On our metal sunglasses this piece carries the hinge from the side of the rim. 6,000 a year, used on both sides.

Datum: the rim's outer front edge, at the split where the rim opens. The rim is titanium, and its front face is 1.3 mm wide and sweeps back at 23 degrees. Above the split, a closing block flush with that face reaches 2.7 mm outside the rim. Join to both. The matching block below the split must stay free to move; the split rises 1 mm in 10 going outward.

The hinge pin is vertical, 3.9 mm outward and 7.8 mm back. Its fork reaches 4.4 mm forward of the pin and has a flat outer side 1.4 mm outside it. The temple's end, 2.9 mm high with its middle 1.35 mm above the datum, must butt here level with the pin, 2.1 to 2.7 mm outside it, as the open stop. A 1 N outward pull acts 123 mm behind the pin and must leave no set. Skin and sweat touch it.

The piece has to lap the rim's front, turn back past the closing block and end square against the temple. One bent strip does all three. It is grade 2 titanium, 1.3 x 3 mm, which welds to the rim, block and fork.

The first leg is 6.2 mm long and follows the rim's 23 degree sweep. A 67 degree bend then turns it straight back for 4.5 mm, enough to seat the 4.4 mm fork. The end face is the stop, where the temple presses with about 123/2.4 = 51 N. The strip's outer face lies 2.7 mm outside the pin, flush with the temple.

The bend's inside radius is 1.55 mm, 1.2 times the thickness. Cold, grade 2 strip this thin wants about twice its thickness, 2.6 mm, which would leave only 3.8 mm straight for the fork. So bend the strip hot, at about 500 °C. The bend is also the weakest place: 130 N·mm on 0.71 mm³, raised by a quarter for the tight curve, gives about 230 MPa against a yield of 275.

The edges are rounded by 0.6 mm. Because the split rises outward, a square lower edge would rub the free block; the rounding clears it by about 0.1 mm.

The part in FreeCAD (millimetres):

```python
"""End piece.

The origin is the middle of the strip's end on the rim: 1.1 mm inward, 1.2 mm forward and 1.35 mm up from the brief's datum.
y runs outward along the first leg, so 23 degrees back from straight outward; x points out of the rim's front face, and z up.
"""

from math import atan2, cos, degrees, radians, sin
import FreeCAD as App
import Part
from FreeCAD import Vector

LENS_R, LENS_T = 88, 1.8  # front radius and thickness
MID_R = LENS_R - LENS_T / 2  # the sphere on which the rim's outer edge is laid
WRAP, TILT = 5, 6
SPLIT_Y = 7.3  # the rim opens at the end piece's lower edge, which leaves the lower block free
RIM_CORNERS = [(26.9, 18.7, 8), (14.9, 21.4, 50), (-28.7, 21.9, 8), (-27.7, 7.2, 60), (-26.2, -2.3, 23),
               (-11.9, -21.3, 18.5), (10.7, -21.7, 60), (25.4, -19.8, 11.5), (28.4, -1.7, 70)]
END_H, END_T, END_EDGE = 3, 1.3, 0.6
END_FRONT, END_R = 6.2, 2.2
END_SIDE = 4.5
SPHERE_CENTRE = Vector(0, 0, -MID_R)


def on_sphere(p):
    """Wraps a flat point onto the lens's sphere, so that tangent arcs stay tangent arcs."""
    k = 1 / (1 + (p.Length / (2 * MID_R)) ** 2)
    return Vector(k * p.x, k * p.y, 2 * MID_R * (k - 1))


def split_outward():
    """The direction out of the rim at the split, in the lens's frame."""
    top, bottom = (Vector(x, y, 0) for x, y, _ in (RIM_CORNERS[0], RIM_CORNERS[-1]))
    side = (top - bottom).normalize()
    split = bottom + side * ((SPLIT_Y - bottom.y) / side.y)
    arc = Part.Arc(on_sphere(split), on_sphere((split + top) * 0.5), on_sphere(top)).toShape()
    return arc.tangentAt(arc.FirstParameter).cross(on_sphere(split) - SPHERE_CENTRE)


LENS_TURN = (
    App.Rotation(Vector(1, 0, 0), TILT)
    * App.Rotation(Vector(0, 0, 1), WRAP)
    * App.Rotation(Vector(1, 0, 0), 90)
)
OUT = LENS_TURN.multVec(split_outward())
END_SWEEP = degrees(atan2(OUT.y, OUT.x))
END_BEND = radians(90 - END_SWEEP)


def on_bend(angle):
    """The point of the bend at an angle in radians from its start."""
    return Vector(-END_R * (1 - cos(angle)), END_FRONT + END_R * sin(angle), 0)


bend_start, bend_end = on_bend(0), on_bend(END_BEND)
side_end = bend_end + Vector(-sin(END_BEND), cos(END_BEND), 0) * END_SIDE
END_PATH = Part.Wire([
    Part.LineSegment(Vector(0, 0, 0), bend_start).toShape(),
    Part.Arc(bend_start, on_bend(END_BEND / 2), bend_end).toShape(),
    Part.LineSegment(bend_end, side_end).toShape(),
])

# the section is a small rectangle grown by the edge radius
x, z = END_T / 2 - END_EDGE, END_H / 2 - END_EDGE
core = Part.makePolygon([Vector(-x, 0, -z), Vector(x, 0, -z), Vector(x, 0, z), Vector(-x, 0, z), Vector(-x, 0, -z)])
section = Part.Face(core).makeOffset2D(END_EDGE).Faces[0].OuterWire
result = END_PATH.makePipeShell([section], True, False).removeSplitter()
Part.show(result)
```
